A toy robot's left hand is split on the plane through its wrist axis, and this is the half on the back of the hand. Heights are from the wrist point. The forearm offers a 10.7 mm bore up to 4.1 above it, then is hollow, with ribs that begin 7.3 off the axis and end a turn of 90 degrees each way; a rubber ring 8 x 1.5 sits at 2.1. The fingers swing 30 degrees on a 3 mm pin 22.3 below, between cheeks 14 apart, and carry stop lugs 7.3 to 9 off the middle that reach 8 above the pin. The thumb, 4.4 wide with 3 mm journals 7.4 long overall, pivots 5.4 ahead and 5.8 below. Pin and thumb each carry a 3 x 1.5 rubber ring, the pin's 4.6 behind the middle. The palm half's screw comes 15.8 below. Fingertips see 20 N at 24 mm from their pin; 60,000 a year.

Everything that turns in the hand lies on the joint plane, so each half needs only half-round seats that a straight-pull mould can form. The piece is injection moulded in dark ABS with 1.5 mm walls.

The shank is 10.4 mm thick, with a groove for the friction ring and a 14 mm flange that the forearm traps. Below it a 24 mm disc lies against the forearm's end and steadies the hand when it is pushed sideways. A lug 4 mm wide on the flange meets the forearm's ribs.

At the knuckle a barrel 13.5 mm long fits between the finger cheeks. Its ring seat is 5.4 mm wide, so a 1.5 mm cord round a 3 mm pin is squeezed to 1.2; the thumb's seat is the same.

Notches in both flanks stop the fingers at one end of their swing. The push makes 20 x 24 = 480 N mm. The lugs taper upward, so they meet the hand's lower edge, 6 mm above the pin, and the lever square to their slanting flank is only 4.7 mm: without friction that is 480 / 4.7, or about 100 N shared by two lugs. The screw's boss is closed by a small pillar, so its hole cannot break through the back.

The part in CadQuery (millimetres):

```python
"""Left hand back."""

import math
import cadquery as cq

PLAY = 0.3  # on the diameter of a moulded pivot
DRAFT, PIN_DRAFT = 3, 0.7  # degrees: shells; bosses and ribs
FAR = 50  # beyond the crown of every shell
BOSS, TUBE = 5.4, 8.6  # a screw's boss, the tube round its well
PILOT = 1.75

WRIST_SEAT, WRIST_RING, WRIST_FLANGE_R, WRIST_LUG = 10.7, 2.1, 7, 2  # bore of the wrist's seat, place of its friction ring, its flange, half its lug
PALM, PALM_WALL = [(-16.4, 11, 6.7), (-8, 11, 6.4), (-0.4, 9.8, 5.7)], 1.5  # (place along it, half width, depth from the parting)
PALM_SCREW = (0, -15.8, 0.4, 5)  # x, y, height at which the halves meet, depth of the pilot
WRIST_DISC = (24, 1.7)
KNUCKLE = 22.3
KNUCKLE_R = 5.6
FORK_HALF = 7
HAND_PIN = 3
FINGER_LUG = [(-2.6, 4.2), (2.6, 4.2), (0.8, 8), (-0.8, 8)]
THUMB_AT, THUMB_W = (-5.4, -5.8), 4.4
TINY_SEAT = 5.4
KNUCKLE_RING = 4.6


def tan(degrees):
    return math.tan(math.radians(degrees))


def block(x0, x1, y0, y1, z0, z1, draft=PIN_DRAFT):
    """A rectangle at z0 extruded up to z1, narrowing by the draft."""
    return (
        cq.Workplane("XY", origin=((x0 + x1) / 2, (y0 + y1) / 2, z0))
        .rect(x1 - x0, y1 - y0)
        .extrude(z1 - z0, taper=draft)
    )


def post(at, d, z0, z1, draft=PIN_DRAFT):
    """A round post, d across at z0, narrowing toward z1 by the draft."""
    high = z1 - z0
    return cq.Workplane(obj=cq.Solid.makeCone(d / 2, d / 2 - high * tan(draft), high, cq.Vector(at[0], at[1], z0), cq.Vector(0, 0, 1)))


def cross_rod(d, start, end, y):
    """A rod along x."""
    return cq.Workplane("YZ", origin=(start, y, 0)).circle(d / 2).extrude(end - start)


def softened(points, soft=0.3):
    """A curve along a row of corners, each rounded off."""
    poles = [points[0]]
    for before, corner, after in zip(points, points[1:], points[2:]):
        poles += [corner + (before - corner) * soft, corner, corner + (after - corner) * soft]
    poles.append(points[-1])
    # places and end tangents of the uniform cubic B-spline with these poles
    through = [
        poles[0],
        poles[1] * (1 / 4) + poles[2] * (7 / 12) + poles[3] * (1 / 6),
        *((a + b * 4 + c) * (1 / 6) for a, b, c in zip(poles[2:-2], poles[3:-2], poles[4:-2])),
        poles[-2] * (1 / 4) + poles[-3] * (7 / 12) + poles[-4] * (1 / 6),
        poles[-1],
    ]
    tangents = [(poles[1] - poles[0]) * 3, (poles[-1] - poles[-2]) * 3]
    return cq.Edge.makeSpline(through, tangents=tangents, parameters=[float(k) for k in range(len(through))], scale=False)


def between(mark):
    """Half the palm's width and its depth at a place along it."""
    a, b = PALM[:2] if mark < PALM[1][0] else PALM[1:]
    t = min(max((mark - a[0]) / (b[0] - a[0]), 0), 1)
    return [u + (v - u) * t for u, v in zip(a[1:], b[1:])]


def laid(wall):
    """The rows of the surface that lies a wall's thickness inside the palm."""
    out = []
    for at in (PALM[0][0] + wall, PALM[1][0], PALM[-1][0] - wall):
        turns = [k * math.pi / 16 for k in range(-7, 8)]
        near = [(between(at + wall * math.sin(t)), wall * math.cos(t)) for t in turns]
        out.append((at, min(r[0] - w for r, w in near), min(r[1] - w for r, w in near)))
    return out


def body(wall, skirt):
    """The palm lofted and drafted all round; with a wall, the room in it. A skirt reaches past the parting."""
    rows, lean = laid(wall), tan(DRAFT)
    first, last = rows[0][0], rows[-1][0]
    sections = []
    for at, half, deep in rows:
        near = deep * 0.97
        right = [
            (half * 0.82 * 0.33, deep),
            (half * 0.82, near),
            (half - lean * near * 0.7, near * 0.7),
            (half + skirt * lean, -skirt),
        ]
        corners = [(-u, v) for u, v in reversed(right)] + right
        tip = lean * (first + last - 2 * at) / (last - first)
        points = [cq.Vector(u, at + v * tip, v) for u, v in corners]
        sections.append(cq.Wire.assembleEdges([softened(points), cq.Edge.makeLine(points[-1], points[0])]))
    return cq.Workplane(obj=cq.Solid.makeLoft(sections, True))


def o_ring_groove(middle, bore, cord, shank):
    """Corners of a groove in a turned profile that runs upward."""
    return [(shank / 2, middle - cord * 0.6), (bore / 2 + 0.15, middle - cord * 0.57), (bore / 2 + 0.15, middle + cord * 0.57), (shank / 2, middle + cord * 0.6)]


def finger_stop():
    """How far from the palm's parting the fingers' lug reaches at the end of their travel."""
    (x0, y0), (x1, y1) = FINGER_LUG[1:3]
    edge = KNUCKLE + PALM[0][0] + 0.1
    return max(x1, x0 + (x1 - x0) * (edge - y0) / (y1 - y0))


# About the wrist: x to the rear, z out of the back of the hand.
shank, lug, (thumb_x, thumb_y) = WRIST_SEAT - PLAY, FORK_HALF - 0.25, THUMB_AT

disc = (
    cq.Workplane("XZ", origin=(0, 1, 0))
    .circle(WRIST_DISC[0] / 2)
    .extrude(5)
    .intersect(block(-FAR, FAR, -0.3 - WRIST_DISC[1], -0.3, 0, WRIST_DISC[0] / 2 + 1))
)
knuckle = (
    cq.Workplane("XY", origin=(0, -KNUCKLE, 0))
    .polyline([(-lug, 0), (-lug, 1.4), (-lug + 0.25, KNUCKLE_R - 0.4), (lug - 0.25, KNUCKLE_R - 0.4), (lug, 1.4), (lug, 0)])
    .close()
    .revolve(360, (0, 0, 0), (1, 0, 0))
)
wrist = (
    cq.Workplane("XY")
    .polyline([(0, -2), (shank / 2, -2), *o_ring_groove(WRIST_RING, 8, 1.5, shank), (shank / 2, 4.5), (WRIST_FLANGE_R, 4.55), (WRIST_FLANGE_R, 6.6), (0, 6.75)])
    .close()
    .revolve(360, (0, 0, 0), (0, 1, 0))
)
skin = (
    body(0, 1.6711)
    .union(disc)
    .union(block(-lug + 0.35, lug - 0.35, -KNUCKLE + 1.8, -14, -2.5, KNUCKLE_R - 0.7, 1))
    .union(knuckle)
    .union(wrist)
    .union(block(-WRIST_LUG, WRIST_LUG, 4.6, 6.55, 3, WRIST_FLANGE_R + 2.6))  # the lug that limits the wrist
    .union(post(PALM_SCREW, 4.4, 1, 6.4, 2))  # it covers the end of the screw's pilot
    .intersect(cq.Workplane("XY").box(2 * FAR, 2 * FAR, FAR, centered=(True, True, False)))
)

# the room in the palm, less the cheeks beside the thumb, which widen toward the crown
room = body(PALM_WALL, 1.1361)
flare = 12 * tan(0.6)
front = thumb_y - 4.2
cheek_side = (
    cq.Workplane("YZ")
    .polyline([(front, -3), (1, -3), (1, 9), (front - flare, 9)])
    .close()
    .extrude(20, both=True)
)
for x0, x1 in (
    (thumb_x + THUMB_W / 2 + 0.15, thumb_x + THUMB_W / 2 + 2.9),
    (thumb_x - THUMB_W / 2 - 2.6, thumb_x - THUMB_W / 2 - 0.15),
):
    cheek = (
        cq.Workplane("XZ")
        .polyline([(x0, -3), (x1, -3), (x1 + flare, 9), (x0 - flare, 9)])
        .close()
        .extrude(12)
        .intersect(cheek_side)
    )
    room = room.cut(cheek)

# the mouth for the fingers and the screw's boss
meet = PALM_SCREW[2]
room = (
    room.union(block(-lug + 1.8, KNUCKLE_RING - 2.2, -KNUCKLE - 2.6, -13, -2.7, 2.9, 1))
    .union(post(PALM_SCREW, TUBE + 0.1, -3, meet + 1.3))
    .cut(post(PALM_SCREW, BOSS, meet, FAR, -PIN_DRAFT))
)

stop = block(FORK_HALF - 0.1, FORK_HALF + 2.3, -17.5, -13.6, -3, finger_stop(), 0)

result = (
    skin.cut(room)
    .cut(cq.Workplane("XZ", origin=(0, 5, 0)).circle(1.6).extrude(8))
    .cut(cross_rod(HAND_PIN + 0.25, thumb_x - 3.85, thumb_x, thumb_y))
    .cut(cross_rod(HAND_PIN + 0.25, -lug - 1, lug + 1, -KNUCKLE))
    .cut(cross_rod(TINY_SEAT, thumb_x + THUMB_W / 2 - 0.1, thumb_x + 3.85, thumb_y))
    .cut(cross_rod(TINY_SEAT, KNUCKLE_RING - 0.85, KNUCKLE_RING + 0.85, -KNUCKLE))
    .cut(stop)
    .cut(stop.mirror("YZ"))
    .cut(post(PALM_SCREW, PILOT, meet - 0.5, meet + PALM_SCREW[3], 0.6))
)
```
